On the rim of a wheelchair's omni wheel, free-turning rollers carry the chair and let it move sideways; this is the running surface of the smaller rollers. It covers a glass-filled nylon core 63 mm long, 27.0 mm in diameter at its middle and 26.4 at its ends, whose axis lies tangentially, 105 mm from the wheel's axis, and together with its neighbours it must complete a rolling circle of 125 mm radius. One roller at a time bears the wheel's whole standing load of about 410 N, on wet paving, indoor floors and small stones, and the yearly need is 20,000.

Grip and quiet running point to natural rubber, moulded onto the nylon. It does not stick to nylon by itself, and the core is smooth and tapers towards its ends, so the core must be cleaned and coated with a rubber-to-nylon bonding agent before it goes into the mould; without that the tread can turn on the core or work loose.

The rolling circle settles the outside. At the middle the radius is 125 − 105 = 20 mm; at the ends, 31.5 mm out, the circle has fallen by 4 mm, so the barrel narrows from 40 to 32 mm across. A plain cylinder would make the wheel bump at every roller.

Seven V grooves, 2.6 mm deep, divide the surface into eight ribs that give water somewhere to go. They are 3.8 mm wide at the top and 1.2 at the bottom, so the rubber comes off the mould easily. The barrel is thinnest towards its ends, and there the outermost grooves still leave about 1.6 mm of rubber over the core. The bore follows the core's slight taper.

The part in build123d (millimetres):

```python
"""Small tread."""

import math
from build123d import *

ORIGIN = (0, 0)
WHEEL_R = 125
SMALL_R, SMALL_HALF, SMALL_RIBS = 20, 31.5, 8


def turned(profile, at=ORIGIN):
    """A round body from (diameter, z) pairs; it closes on the axis unless the profile ends where it began."""
    points = [(d / 2, 0, z) for d, z in profile]
    points = points[:-1] if profile[0] == profile[-1] else [(0, 0, profile[0][1])] * (profile[0][0] > 0) + points + [(0, 0, profile[-1][1])] * (profile[-1][0] > 0)
    return Solid.revolve(Face(Wire.make_polygon(points)), 360, Axis.Z).moved(Pos(*at))


def tread_profile(r, half, ribs, band, depth):
    """A barrel that lies on the wheel's circle, with V grooves between its ribs, as (diameter, z)."""
    d = lambda z, less=0: (2 * (math.sqrt(WHEEL_R**2 - z * z) - WHEEL_R + r - less), z)
    grooves = [band - half + k * (2 * (half - band)) / (ribs - 2) for k in range(ribs - 1)]
    return [d(-half), *(p for z in grooves for p in (d(z - 1.9), d(z - 0.6, depth), d(z + 0.6, depth), d(z + 1.9))), d(half)]


def both_ends(half):
    return [(d, -z) for d, z in half[::-1] if z] + half


SMALL_CORE_D = 27
SMALL_CUP = [(SMALL_CORE_D, 0), (SMALL_CORE_D - 0.6, SMALL_HALF)]
outer = tread_profile(SMALL_R, SMALL_HALF, SMALL_RIBS, 7, 2.6)
inner = both_ends(SMALL_CUP)
grooves = ()

with BuildPart() as part:
    add(turned(outer))
    if inner:
        add(turned(inner), mode=Mode.SUBTRACT)
    for d, z0, z1 in grooves:
        add(turned([(d, z0), (d + 10, z0), (d + 10, z1), (d, z1), (d, z0)]), mode=Mode.SUBTRACT)

result = part.part
```
